One side of a robot wrist turns in a sealed ball bearing, 60 × 75 × 7 mm, set in an aluminium forearm. Its outer ring rests on a shoulder inside, and its outer face is flush with the floor around it. Something has to keep that ring from creeping out.

From the bearing's axis: the outer ring spans diameters 68 to 75 mm. The seal and the inner ring lie within that and must not be touched; the inner ring turns. Wires and hoses pass through the middle. The flat floor extends to a diameter of 108 mm, and there is room for 9 mm above it. You may put threads in the floor, but stay at least 4 mm from the bearing's seat.

The axial push is 200 N at most. It is dry inside. Fitters remove it whenever a bearing is changed. 300 a year.

Since bearing and floor are flush, a flat ring can bridge both, with no step to machine. I cut it by laser from 2 mm DC01, tumble it and zinc it.

The bore is 71 mm. It laps the outer ring by 2 mm all round, and stays 1.5 mm clear of the seal. A smaller bore would soon press on the seal, and a larger one would hold by the ring's rounded corner.

Four M4 screws on an 88 mm circle hold it. Their threads begin 42 mm from the axis, 4.5 mm outside the bearing's seat. The outside diameter of 100 mm leaves 3.7 mm of steel beyond the 4.5 mm holes, and 4 mm to the edge of the floor.

Each screw's share of the push is 50 N. It acts 7.5 mm inside the screws, and the ring heels on its rim, 6 mm outside them, so each screw sees 50 × 13.5 / 6, about 110 N: little for an M4. At the screws the sheet bends under 50 × 7.5 = 375 N mm. Even if only 15 mm of its width bears that, the stress is 38 MPa, and DC01 stands at least 140, so 2 mm of sheet is ample. With low button heads the whole stays well under the 9 mm.

The model, in CadQuery:

```python
"""Bearing retainer."""

import math
import cadquery as cq


def polar(r, angle, x=0, y=0):
    return (x + r * math.cos(math.radians(angle)), y + r * math.sin(math.radians(angle)))


def ring(d, count, start=0, x=0, y=0):
    return tuple(polar(d / 2, start + 360 * k / count, x, y) for k in range(count))


CLEAR = {3: 3.4, 4: 4.5, 5: 5.5, 6: 6.6, 8: 9, 10: 11, 12: 13.5, 16: 17.5}
SHEET = 2
BEARING_SHOULDER, RETAINER_D, RETAINER_SCREWS = 71, 100, ring(88, 4, 45)  # the outer ring lies between a shoulder in the forearm and this retainer, which have the same bore


result = (
    cq.Workplane("XY")
    .circle(RETAINER_D / 2)
    .circle(BEARING_SHOULDER / 2)
    .pushPoints(RETAINER_SCREWS)
    .circle(CLEAR[4] / 2)
    .extrude(SHEET)
)
```
